- Carries the electric motor on a model aircraft's foam nose. Datum: motor axis, z forward from the nose's front face; mm.
- Motor, in front: Ø15.4, four M2 threads on a Ø9 circle, 2 deep. Its Ø1.5 shaft ends 0.3 behind the mounting face and needs room to turn.
- Screws are M2 x 4 with Ø4.5 washers, tightened from inside the aircraft.
- Foam nose, behind: about 21 across, with a socket Ø17 at the face, 5° taper, 4.5 deep. A slot in its top is 2.6 wide and 0.9 deep. Behind it is an open passage. A channel in the foam, 8.6 wide and down to 9.2 below the axis, leads into this passage from the front. The plate is glued to the foam.
- The motor's wires end in a plug 8 x 3, which must pass with the plate in place.
- Cooling air has to enter here; the motor loses under 7 W.
- Thrust 0.9 N, torque up to 11 mN m, knocks in landing.
- Yearly need: 5,000.

The plate spreads the motor's load into foam, so it covers the whole nose: 21.4 mm in diameter and 2.6 mm thick. A hollow spigot 3.5 mm long fits the tapered socket and centres it. A key on top sets it upright. Glue on the nose's front face holds the plate against the thrust, which pulls it out of the socket, and takes the torque: 11 mN m at about 9 mm radius is only 1.2 N, on about 110 mm² of foam. The key alone would not do: its flank of 3.5 x 0.9 mm would press the foam with about 0.4 N/mm², which crushes light EPP.

Behind the motor the floor is 2 mm thick. An M2 x 4 screw with a 0.3 mm washer then reaches 1.7 mm into the motor's 2 mm threads and does not come out the other side. The 14.4 mm bore leaves the washers a flat seat.

A 4 mm centre hole clears the shaft's end, and three 2.6 mm holes beside it let air in. A fourth, the lowest, takes the motor's wires and opens into a notch 8.6 mm wide that runs out to the rim, so the 8 x 3 mm plug passes and the motor can be changed later.

Glass-filled nylon stays stiff next to a warm motor. Moulding forms spigot, key and holes in one shot.

The part in FreeCAD (millimetres):

```python
"""Nose plate."""

import math
import FreeCAD as App
import Part
from FreeCAD import Vector

DRAFT = 1
PLATE_D, PLATE_T, PLATE_FLOOR, PLATE_ROUND = 21.4, 2.6, 2, 0.4
SPIGOT_D = 17
SPIGOT_BORE = 14.4
SPIGOT_L = 3.5
SPIGOT_TAPER = 5
KEY_W = 2.6
KEY_H = 0.9
SHAFT_HOLE, AIR_HOLE, AIR_HOLE_R = 4, 2.6, 5.4  # the motor's wires take the lowest air hole
CHIN_W = 8.6
CHIN_TOP = 5.6
CHIN_CORNER = 0.8
MOUNT_CIRCLE = 9
MOUNT_HOLE = 2.2


def key_profile(z, inset):
    x = KEY_W / 2 - inset
    top = SPIGOT_D / 2 + KEY_H - inset
    bottom = SPIGOT_D / 2 + KEY_H - 4 + inset
    return Part.makePolygon([
        Vector(-x, bottom, z),
        Vector(x, bottom, z),
        Vector(x, top, z),
        Vector(-x, top, z),
        Vector(-x, bottom, z),
    ])


def spigot(length):
    """The nose plate's keyed spigot, pointing aft from the nose."""
    inset = length * math.tan(math.radians(SPIGOT_TAPER))
    cone = Part.makeCone(SPIGOT_D / 2 - inset, SPIGOT_D / 2, length, Vector(0, 0, -length))
    key = Part.makeLoft([key_profile(0, 0), key_profile(-length, inset)], True, True)
    return cone.fuse(key).removeSplitter()


def chin_profile(z, grow):
    x = CHIN_W / 2 + grow
    top = -CHIN_TOP + grow
    bottom = -CHIN_TOP - PLATE_D / 2
    r = CHIN_CORNER + grow
    k = r * (1 - math.sqrt(0.5))
    return Part.Wire([
        Part.LineSegment(Vector(-x, bottom, z), Vector(x, bottom, z)).toShape(),
        Part.LineSegment(Vector(x, bottom, z), Vector(x, top - r, z)).toShape(),
        Part.Arc(Vector(x, top - r, z), Vector(x - k, top - k, z), Vector(x - r, top, z)).toShape(),
        Part.LineSegment(Vector(x - r, top, z), Vector(-x + r, top, z)).toShape(),
        Part.Arc(Vector(-x + r, top, z), Vector(-x + k, top - k, z), Vector(-x, top - r, z)).toShape(),
        Part.LineSegment(Vector(-x, top - r, z), Vector(-x, bottom, z)).toShape(),
    ])


def chin_notch():
    """Open at the plate's rim, so that the motor's wires are laid in with their plug on."""
    grow = (PLATE_T + SPIGOT_L) * math.tan(math.radians(DRAFT))
    return Part.makeLoft([chin_profile(PLATE_T, 0), chin_profile(-SPIGOT_L, grow)], True, True)


def hole(d, r=0, angle=0):
    a = math.radians(angle)
    return Part.makeCylinder(d / 2, PLATE_T, Vector(r * math.cos(a), r * math.sin(a), 0))


plate = Part.makeCone(PLATE_D / 2, PLATE_D / 2 - PLATE_T * math.tan(math.radians(DRAFT)), PLATE_T)
rim = [e for e in plate.Edges if abs(e.CenterOfMass.z - PLATE_T) < 0.01]
plate = plate.makeFillet(PLATE_ROUND, rim)
plate = plate.fuse(spigot(SPIGOT_L)).removeSplitter()

floor_z = PLATE_T - PLATE_FLOOR
bore_l = PLATE_T + SPIGOT_L
bore = Part.makeCone(
    SPIGOT_BORE / 2 + bore_l * math.tan(math.radians(DRAFT)),
    SPIGOT_BORE / 2,
    bore_l,
    Vector(0, 0, floor_z - bore_l),
)
plate = plate.cut(bore)
floor_edge = [e for e in plate.Edges if abs(e.CenterOfMass.z - floor_z) < 0.01]
plate = plate.makeFillet(PLATE_ROUND, floor_edge)

holes = [hole(SHAFT_HOLE)]
holes += [hole(MOUNT_HOLE, MOUNT_CIRCLE / 2, 45 + 90 * i) for i in range(4)]
holes += [hole(AIR_HOLE, AIR_HOLE_R, 90 * i) for i in range(4)]
plate = plate.cut(holes)
plate = plate.cut(chin_notch()).removeSplitter()

result = plate
Part.show(result)
```
